At the lower end of a porcelain insulator, this piece carries the cast hinge of a fuse holder outdoors. It is cemented into a cavity 32 mm across and 67 mm deep, measured from the plane in which it leaves sideways through a 32 mm wide notch, and the hinge's M10 bolt stands on the notch's side, 72 mm from the cavity's axis and parallel to it. The hinge bears on its outer face between two lands 3 mm high, 19 mm apart at their foot and about 22 at their top, and a bridge crosses 85 mm from the cavity's axis; a worker's pull and the contact spring together draw the hinge away from the insulator with 300 N, 64 mm beyond the bolt, and 30,000 pieces are needed a year.

A round bar suits the cement and a flat suits the bolt, so I forge one into the other from S355 and galvanise it. The bar is 18 mm across, leaving 7 mm of cement around it, and its last 45 mm carries three pairs of cross notches 1.5 mm deep. It turns through a right angle on a 12 mm radius and flattens to 23 x 10 mm.

The flat's edges slope from the parting line, so it narrows towards its bearing face and drops between the lands with about 0.4 mm each side. That keeps the hinge from turning on its single bolt. The end stops 11 mm past the bolt's axis, 2 mm short of the bridge. Taking the full 300 N x 64 mm at the hole, where about 127 mm³ of section modulus is left, gives 150 MPa, well under the yield of 355.

The part in CadQuery (millimetres):

```python
"""Lower insert, drawn upside down: the rod points down (-Z) and the hinge bears on the flat's top face.

Origin on the cavity's axis, at the middle of the flat's thickness.
"""

import cadquery as cq

END_LEVEL = 155
ROD_D, ROD_BEND, BURIED, ROUND_TO, FLAT_FROM = 18, 12, 45, 13, 36
PAD_T, PAD_W, PAD_R, INSERT_Z = 10, 23, 3, 172
LOWER_REACH = 72
LOWER_PAD_END = 11
BOLT_HOLE = 11


def anchor():
    """The corrugated end of a rod"""
    rod = cq.Workplane("XY").circle(ROD_D / 2).extrude(-BURIED)
    for level in (-12, 0, 12):
        grooves = (
            cq.Workplane("XZ", origin=(0, 0, level - BURIED / 2))
            .rarray(ROD_D + 13, 1, 2, 1)
            .circle(8)
            .extrude(ROD_D, both=True)
        )
        rod = rod.cut(grooves)
    return rod


def flat_section(width):
    """A forged flat, its edges drafted from the parting."""
    side = [(width / 2 - 2.5, -PAD_T / 2), (width / 2, 0), (width / 2 - 2.5, PAD_T / 2)]
    points = side + [(-x, -y) for x, y in side]
    return cq.Sketch().polygon(points + points[:1]).vertices("<Y or >Y").fillet(PAD_R).reset()


reach = LOWER_REACH
width = PAD_W
end = LOWER_PAD_END
rod_top = END_LEVEL - INSERT_Z

rod = anchor().translate((0, 0, rod_top))
path = (
    cq.Workplane("XZ")
    .moveTo(0, rod_top)
    .lineTo(0, -ROD_BEND)
    .tangentArcPoint((ROD_BEND, 0), relative=False)
    .lineTo(ROUND_TO, 0)
)
bend = cq.Workplane("XY", origin=(0, 0, rod_top)).circle(ROD_D / 2).sweep(path)

flat = flat_section(width)
round_end = cq.Sketch().circle(ROD_D / 2).moved(cq.Location((0, 0, ROUND_TO - FLAT_FROM)))
neck = cq.Workplane("YZ", origin=(FLAT_FROM, 0, 0)).placeSketch(flat, round_end).loft()
pad = (
    cq.Workplane("YZ", origin=(FLAT_FROM, 0, 0))
    .placeSketch(flat)
    .extrude(reach + end - FLAT_FROM)
)
bolt_hole = (
    cq.Workplane("XY", origin=(reach, 0, 0))
    .circle(BOLT_HOLE / 2)
    .extrude(PAD_T, both=True)
)

result = bend.union(neck).union(pad).union(rod).cut(bolt_hole)
```
